- Moving member of a flush-face valve: shut, it closes the ring between a fixed stem and an outer seal; a male insert pushes it back 3.5 mm.
- Datum: coupling mouth, y rearward on the axis, mm; valve shut.
- Outer seal: O-ring 5×1 in a ø7.0 gland, y=8.4–9.7.
- Housing lip: bore ø5.5, rear face at y=10.5, which stops this part. Chamber ø6.8 behind.
- Stem: head ø2.4, front face y=7.7, full diameter from y=8.15 to 9.9. A 2.2×1 O-ring carried in this part seals on it.
- Bush behind the small O-ring: spigot ø4.15 from y=9.6, flange ø6.2 from y=11.1. It brings 7 to 12 N of spring force.
- Insert nose: ø5.3, tip ø4.8, opening ø2.6.
- No liquid may stand before the shut face, and the chamber must flush clean.
- Water, ethanol, bleach; 0–49 °C; vacuum to 1 bar.
- Quantity: 100,000 a year.

Two seals set the diameters. The nose is 5.3 mm, so the outer ring is squeezed to 0.85 mm, or 15%. Inside, a 4.1 mm pocket gives the small ring the same squeeze on the 2.4 mm head. That leaves a wall of (5.3 − 4.1) / 2 = 0.6 mm, and the front wall is also 0.6 mm.

The front face lies at y=7.7, flush with the stem. Its rim tapers to 4.8 mm over 0.45 mm, so that it starts inside the free 5.0 mm ring when it returns.

The flange is 6.6 mm across and stops on the lip. Four flats, 5.8 mm apart, open the space in front of it to the chamber so that it can flush and drain.

Medical PP withstands the liquids and moulds these thin walls. The part is drawn along its axis, so no parting line crosses a seal land, and the gate sits on a flat.

The part in build123d (millimetres):

```python
"""Valve sleeve."""

from build123d import *

PLAY = 0.2
LEAD_IN = 0.3
GLAND_DEPTH = 0.85
GLAND_WIDTH = 1.3
NOSE_D, NOSE_TIP_D, NOSE_LEAD = 5.3, 4.8, 0.45
RETAINER_Y = 6.0
RETAINER_THICKNESS = 1.0
SPACER_WIDTH, LIP_WIDTH = 0.6, 0.8
GLAND_Y = RETAINER_Y + RETAINER_THICKNESS / 2
SPACER_Y = GLAND_Y + GLAND_WIDTH
LIP_Y = SPACER_Y + SPACER_WIDTH + GLAND_WIDTH
SHOULDER_Y = LIP_Y + LIP_WIDTH
VALVE_FACE_Y = 7.7
CHAMBER_D = 6.8
SLEEVE_WALL = 0.6
SLEEVE_FLATS = 5.8
HEAD_D = 2.4
SLEEVE_BORE = HEAD_D + PLAY
STEM_GLAND_D = HEAD_D + 2 * GLAND_DEPTH
STEM_GLAND_Y = VALVE_FACE_Y + SLEEVE_WALL
SLEEVE_END = SHOULDER_Y + SLEEVE_WALL


def across(y):
    """The plane square to the flow axis at y: its x is X, its y is Z, and it faces the mouth."""
    return Plane.XZ.offset(-y)


def turned(*corners):
    """A solid of revolution about the flow axis, from (diameter, y) corners."""
    with BuildPart() as solid:
        with BuildSketch():
            Polygon(*[(d / 2, y) for d, y in corners], align=None)
        revolve(axis=Axis.Y)
    return solid.part


flange_d = CHAMBER_D - PLAY
with BuildPart() as sleeve:
    add(turned((SLEEVE_BORE, VALVE_FACE_Y), (NOSE_TIP_D, VALVE_FACE_Y), (NOSE_D, VALVE_FACE_Y + NOSE_LEAD), (NOSE_D, SHOULDER_Y), (flange_d, SHOULDER_Y),
               (flange_d, SLEEVE_END), (STEM_GLAND_D + LEAD_IN, SLEEVE_END), (STEM_GLAND_D, SLEEVE_END - LEAD_IN), (STEM_GLAND_D, STEM_GLAND_Y),
               (SLEEVE_BORE, STEM_GLAND_Y)))

    # Four flats let the room in front of the flange flush and drain
    with BuildSketch(across(SLEEVE_END)):
        Rectangle(SLEEVE_FLATS, SLEEVE_FLATS)
    extrude(amount=SLEEVE_END, mode=Mode.INTERSECT)

result = sleeve.part
```
